- Holds a hub-motor wheel and slides up and down with it, 15 mm each way.
- Origin: on the axle's axis, midway between two upright 12 mm rods at y ±38; x points to the wheel.
- Two ball bushes, 21 × 57 mm, 657 N each, run on the rods.
- Axle: 17 mm, with a flat 7 mm above its axis; its shoulder bears at x 17. The wheel's middle is at x 47.
- Spring guides with 28 mm flanges press down at z 44, over the bushes.
- Rubber stops on the rods: tops at z −31 with the wheel at mid travel.
- Room: y ±59, x −22 to 24.
- Loads: 289 N up at the tyre at full rise, 16 N m peak torque, 194 N of traction.
- 3,000 a year.

Everything tilts the bushes, so their seats must be parallel. I mill the carrier from 6061 aluminium bar and bore both seats in one set-up.

Traction acts 15 mm below the bushes' middle. With 40 mm between their effective ends, torque and traction give (16 + 194 × 0.015) / 0.08 + 194 / 4 = 285 N. At right angles, the tyre load gives 289 × 0.047 / 0.08 = 170 N and traction's twist 194 × 0.047 / 0.152 = 60 N. Together that is 366 N at one end, for moments; the bushes' life is to be tested.

The block is 34 × 108 × 60 mm, leaving at least 5.5 mm round each bush. Its underside, 16 mm below the axle, meets the stops after 15 mm. Each 57.2 mm deep seat ends on a shoulder, and the spring guide closes it. Two M8 threads above the axle take set screws onto its flat.

The part in CadQuery (millimetres):

```python
"""Wheel carrier. Origin on the wheel's axis. Each ball bush stands on a shoulder, and the spring's guide shuts it in."""

import cadquery as cq

SIDES = (-1, 1)  # left, right
CLEAR = {3: 3.4, 4: 4.5, 5: 5.5, 6: 6.6, 8: 9}
AXLE_D = 17
ROD_Y = 38
SLEEVE_D = 21
SLEEVE_L = 57
ROD_WAY = 13
CARRIER_W, CARRIER_L, CARRIER_R, CARRIER_LOW, CARRIER_HIGH = 34, 108, 5, 16, 44  # low and high: from the axle
SLEEVE_SEAT, AXLE_SCREW_X, AXLE_THREAD_TOP = SLEEVE_L + 0.2, 8, 22


def level(z):
    """The plane at height z: (x, y), facing up."""
    return cq.Workplane("XY", origin=(0, 0, z))


def beside(x):
    """The upright plane at x: (y, z), facing right."""
    return cq.Workplane("YZ", origin=(x, 0, 0))


seats, screws = [(0, s * ROD_Y) for s in SIDES], [(s * AXLE_SCREW_X, 0) for s in SIDES]
carrier = (
    level(-CARRIER_LOW)
    .rect(CARRIER_W, CARRIER_L)
    .extrude(CARRIER_LOW + CARRIER_HIGH)
    .edges("|Z")
    .fillet(CARRIER_R)
    .copyWorkplane(level(CARRIER_HIGH))
    .pushPoints(seats)
    .cskHole(SLEEVE_D, SLEEVE_D + 1, 90, depth=SLEEVE_SEAT)
    .copyWorkplane(level(0))
    .pushPoints(seats)
    .circle(ROD_WAY / 2)
    .cutBlind(-CARRIER_LOW)
    .copyWorkplane(beside(CARRIER_W / 2))
    .pushPoints([(0, 0)])
    .cskHole(AXLE_D, AXLE_D + 1, 90)
    .copyWorkplane(level(0))
    .pushPoints(screws)
    .circle(8 / 2)
    .cutBlind(CARRIER_HIGH)
    .copyWorkplane(level(AXLE_THREAD_TOP))
    .pushPoints(screws)
    .circle(CLEAR[8] / 2)
    .cutBlind(CARRIER_HIGH)
)

result = carrier
```
